Inside the oil cylinder that strokes a machine table, this part must seal a honed steel bore of 50 mm and drive the rod both ways. The cylinder heads' inner faces are 545 mm apart and at least 500 mm of stroke is wanted; each head has a 34 mm bore, 22 mm deep, on the same axis, through which the oil leaves. The rod is 25 mm thick and ends in an M16 thread 28 mm long behind a square shoulder. Oil at 10 bar gives up to 1960 N, throttling raises the rod side to 13.3 bar, and the table arrives at up to 5.5 m/min, so it should be slowed before it hits. Thirty a year.

Cast iron runs well on a steel bore, and one bar of it holds every feature, so the piston is turned. The body is 40 mm long, which leaves 545 - 40 = 505 mm of stroke, and 49.94 mm in diameter.

One O-ring of 3 mm cord seals both ways. Its groove is 45.05 mm across, so the cord is squeezed from 3 to 2.48 mm, about 17%.

To slow the table, each end carries a nose 33.86 mm across and 10 mm long. It enters the head's 34 mm bore over the last 10 mm of stroke, and the trapped oil must leave through a gap of 0.07 mm.

The M16 thread is tapped 31 mm deep from one nose, so the rod's shoulder seats before its thread runs out. Reversing could unscrew it, so a radial M6 hole takes a set screw onto the rod's thread. The hole lies on the rod side of the seal, where it opens no leak across the piston.

The model, in build123d:

```python
"""Piston."""

from math import acos, sin, tan
from build123d import *

X = Vector(1, 0, 0)
Z = Vector(0, 0, 1)
CUT = Mode.SUBTRACT
PLAY = 0.04  # running clearance
CYLINDER_BORE = 50
PISTON_L = 40
CUSHION_D, CUSHION_L, CUSHION_PLAY = 34, 10, 0.14  # a nose of the piston traps oil at each end of the stroke
G18, G14, G38, G12, G34, UNF34 = 9.73, 13.16, 16.66, 20.96, 26.44, 19.05  # pipe threads to ISO 228, and 3/4-16
PITCH = {4: 0.7, 5: 0.8, 6: 1, 8: 1.25, 10: 1.5, 12: 1.75, 16: 2, 24: 3, G18: 0.907, G14: 1.337, G38: 1.337, G12: 1.814, G34: 1.814, UNF34: 1.588}


def point(axis, at, level):
    """The point at a level along an axis; at is (y, z) across X, (x, z) across Y and (x, y) across Z."""
    u, v = at[:2]
    return Vector({"X": (level, u, v), "Y": (u, level, v), "Z": (u, v, level)}[axis])


def mid(span):
    return (span[0] + span[1]) / 2


def along(at, way, turn=0):
    """The place of a piece whose own z points this way; its own x points up, or along X if z is upright."""
    way = Vector(way).normalized()
    side = X if abs(way.Z) > 0.999 else Z - way * way.Z
    return Location(Plane(origin=at, x_dir=side, z_dir=way)) * Rot(0, 0, turn)


def rounded_path(corners, radii, closed=True):
    """Lines and tangent arcs through the corners."""
    ends, edges = [], []
    for k, (here, r) in enumerate(zip(corners, radii)):
        if not r:
            ends.append((here, None, here))
            continue
        back, on = (corners[k - 1] - here).normalized(), (corners[(k + 1) % len(corners)] - here).normalized()
        half = acos(back.dot(on)) / 2
        ends.append((here + back * (r / tan(half)), here + (back + on).normalized() * (r / sin(half) - r), here + on * (r / tan(half))))
    for k, (first, crown, last) in enumerate(ends):
        if crown is not None:
            edges.append(Edge.make_three_point_arc(first, crown, last))
        following = ends[(k + 1) % len(ends)][0]
        if (closed or k + 1 < len(ends)) and (following - last).length > 1e-5:
            edges.append(Edge.make_line(last, following))
    return Wire(edges)


def sketch(axis, outline, level):
    """A face across an axis; each corner of the outline is (u, v) or (u, v, radius)."""
    return Face(rounded_path([point(axis, p, level) for p in outline], [p[2] if len(p) > 2 else 0 for p in outline]))


def rounds(axis, places, d, span, mode=Mode.ADD):
    """Bosses or bores along an axis."""
    with Locations(*[along(point(axis, at, mid(span)), point(axis, (0, 0), 1)) for at in places]):
        Cylinder(d / 2, abs(span[1] - span[0]), mode=mode)


def turned(profile, place=Location(), mode=Mode.ADD):
    """A profile of (radius, z) or (radius, z, corner radius), revolved about the z of a place."""
    revolve(place * sketch("Y", profile, 0), Axis.Z.located(place), mode=mode)


def stepped(start, steps, bore=0, edge=0.5):
    """The profile of a shaft or ring: (diameter, z at which it ends) for each step, with both ends chamfered."""
    profile, z = [], start
    for d, end in steps:
        profile += [(d / 2, z), (d / 2, end)]
        z = end
    first, last = profile[0][0], profile[-1][0]
    return [(bore / 2, start), (first - edge, start), (first, start + edge), *profile[1:-1], (last, z - edge), (last - edge, z), (bore / 2, z)]


def seal_groove(bore, z, play=PLAY, cord=2):
    """The two steps of a shaft that end with the groove of an O-ring at z."""
    return [(bore - play, z - 0.7 * cord), (bore - 1.65 * cord, z + 0.7 * cord)]


def tapped(place, d, depth):
    """A blind thread down the z of a place, with the tap drill's run-out."""
    core = (d - PITCH[d]) / 2
    floor = depth + 3 * PITCH[d]
    turned([(0, 0), (d / 2, 0), (d / 2, -depth), (core, -depth), (core, -floor), (0, -floor - 0.6 * core)], place, CUT)


ROD_THREAD = 28
PISTON_THREAD, PISTON_LOCK = Pos(0, 0, PISTON_L + CUSHION_L), along((8, 0, PISTON_L - 9), X)

nose = CUSHION_D - CUSHION_PLAY
with BuildPart() as piston:  # a set screw locks it on the rod
    turned(stepped(-CUSHION_L, [(nose, 0), *seal_groove(CYLINDER_BORE, PISTON_L / 2, 0.06, 3), (CYLINDER_BORE - 0.06, PISTON_L), (nose, PISTON_L + CUSHION_L)], edge=1))
    tapped(PISTON_THREAD, 16, ROD_THREAD + 3)
    rounds("X", [(0, PISTON_LOCK.position.Z)], 6, (0, CYLINDER_BORE / 2), CUT)

result = piston.part
```
